Roller beds 12 m long stand on ladder frames. This part is the rung.

- It joins two parallel rails, upright 50 × 100 mm tubes at 1,260 mm centres.
- The same part also joins pairs of 50 mm square legs at the same centres, 300 mm above the floor.
- A chain drive hung on one rail twists that rail with up to 0.43 kN m; the rung must hold it upright.
- Nothing may stand above or below the rails, where rollers and cables pass.
- It stays in the frame for good.
- 360 a year, in a dry hall.

Rails at 1,260 mm centres and 50 mm wide leave 1,210 mm between faces, and the legs leave the same. One sawn length therefore serves both places, and 360 identical pieces a year can be cut against a single stop.

The section is the rails' own: 50 × 100 × 5 tube in S235. It stays flush with them above and below, and is welded to most of the height of the rail's side, which is what stops the rail from rolling over. Even if one rung takes all 0.43 kN m, the stress is about 430 / 33 = 13 MPa.

Welding closes both ends, so a 6.6 mm hole in the middle of the underside lets hot air out. Facing down, it collects no dust. The ends are square cuts with no preparation, and the rung is painted with the frame.

The model, in FreeCAD:

```python
"""Bed crossmember."""

import FreeCAD as App
import Part
from FreeCAD import Vector

CLEAR = {5: 5.5, 6: 6.6, 8: 9, 10: 11, 12: 13.5, 20: 22}  # clearance holes by thread
BED_TUBE = (50, 100, 5)
BED_SPAN = 1260


def rounded_bar(w, h, radius, start, end):
    """Solid bar along x, centred on the axis, with its long edges rounded."""
    length = end - start
    bar = Part.makeBox(length, w, h, Vector(start, -w / 2, -h / 2))
    long_edges = [e for e in bar.Edges if abs(e.Length - length) < 1e-6]
    return bar.makeFillet(radius, long_edges)


def tube(section, start, end):
    """Rectangular tube along x."""
    w, h, wall = section
    outer = rounded_bar(w, h, 2 * wall, start, end)
    inner = rounded_bar(w - 2 * wall, h - 2 * wall, wall, start, end)
    return outer.cut(inner)


section = BED_TUBE
span = BED_SPAN

cross = tube(section, BED_TUBE[0] / 2, span - BED_TUBE[0] / 2)

# hole through the bottom wall only
hole = Part.makeCylinder(
    CLEAR[6] / 2,
    3 * section[2],
    Vector(span / 2, 0, -section[1] / 2 - section[2]),
)
cross = cross.cut(hole)

result = cross
Part.show(result)
```
